Two guide rods carry a sliding wing carriage inside a drone. One identical crossbar holds them at each end. Datum: the bar's centre.
- Rods: 8 mm diameter, 58 mm apart, parallel, and locked against sliding.
- Body: the bar's ends are bonded into plastic sockets 10.2 mm wide along the rods and 16.2 mm high. The sockets begin 37.5 mm from centre, and their end stops are 44.7 mm out.
- As the front bar: an M4 travel stop on centre, and a 3 mm dowel pointing down, 4 mm left of centre. The dowel takes 430 N along the rods, 4.5 mm below the bar.
- As the rear bar: a leaf catch on top, held by two M3 screws 12 mm apart.
- 400 a year, for dry indoor assembly; sea air in use.

One bar that serves at both ends saves a second part, so it has the holes for both jobs. I mill it from 6061, 88.8 × 16 × 10 mm. Both rod seats are reamed in one holding, since their spacing decides whether the carriage runs freely. An M3 set screw from above locks each rod.

Each end reaches 6.9 mm into its socket, with 0.1 mm of adhesive round it. Two 9 mm holes, 15 mm from centre, lighten the bar. They are also the section to check: the dowel is off centre, so the nearer end takes 236 N, which at 26 mm from the socket's middle gives 6.1 N m. The 7 mm of height that is left, 10 mm deep, has a modulus of 117 mm³, so the stress is 53 MPa.

The dowel's hole is 5 mm deep and 0.02 mm under size for a press fit. It stays 1.9 mm clear of the M4 thread.

CAD program (CadQuery, mm):

```python
"""Rod bridge."""

import cadquery as cq

LEAD_IN = 0.3
PRESS = 0.02
PITCH = {2: 0.4, 2.5: 0.45, 3: 0.5, 4: 0.7, 10: 1}
ROD_D = 8
ROD_Y = 29
BRIDGE_T = 10
BRIDGE_H = 16
BRIDGE_HALF = 44.4
BRIDGE_HOLES = (15, 9)
CATCH_SCREW_Y = 6
STOW_PIN = (3, 12)
STOW_PIN_Y = -4
STOW_PIN_SEAT = 5


# the plate and its rod seats, with a lead-in at both mouths
bridge = (
    cq.Workplane("XY")
    .box(BRIDGE_T, 2 * BRIDGE_HALF, BRIDGE_H)
    .edges("|X")
    .fillet(2)
    .faces(">X")
    .workplane(origin=(0, 0, 0))
    .pushPoints([(-ROD_Y, 0), (ROD_Y, 0)])
    .hole(ROD_D)
    .edges(cq.selectors.RadiusNthSelector(1))
    .chamfer(LEAD_IN)
)

bridge = (
    bridge.faces(">X")
    .workplane(origin=(0, 0, 0))
    .hole(4)  # M4, for the travel stop
    .faces(">X")
    .workplane(origin=(0, 0, 0))
    .pushPoints([(-BRIDGE_HOLES[0], 0), (BRIDGE_HOLES[0], 0)])
    .hole(BRIDGE_HOLES[1])
)

bridge = (
    bridge.faces(">Z")
    .workplane(origin=(0, 0, 0))
    .pushPoints([(0, -ROD_Y), (0, ROD_Y)])
    .hole(3, BRIDGE_H / 2)  # M3 set screws
    .faces(">Z")
    .workplane(origin=(0, 0, 0))
    .pushPoints([(0, -CATCH_SCREW_Y), (0, CATCH_SCREW_Y)])
    .cboreHole(3 - PITCH[3], 3, 7, 7 + 3 * PITCH[3])  # for the catch on the rear one
)

# for the stowing pin on the front one
stow_seat = (
    cq.Workplane("XY", origin=(0, STOW_PIN_Y, -BRIDGE_H / 2))
    .circle((STOW_PIN[0] - PRESS) / 2)
    .extrude(STOW_PIN_SEAT)
)

result = bridge.cut(stow_seat)
```
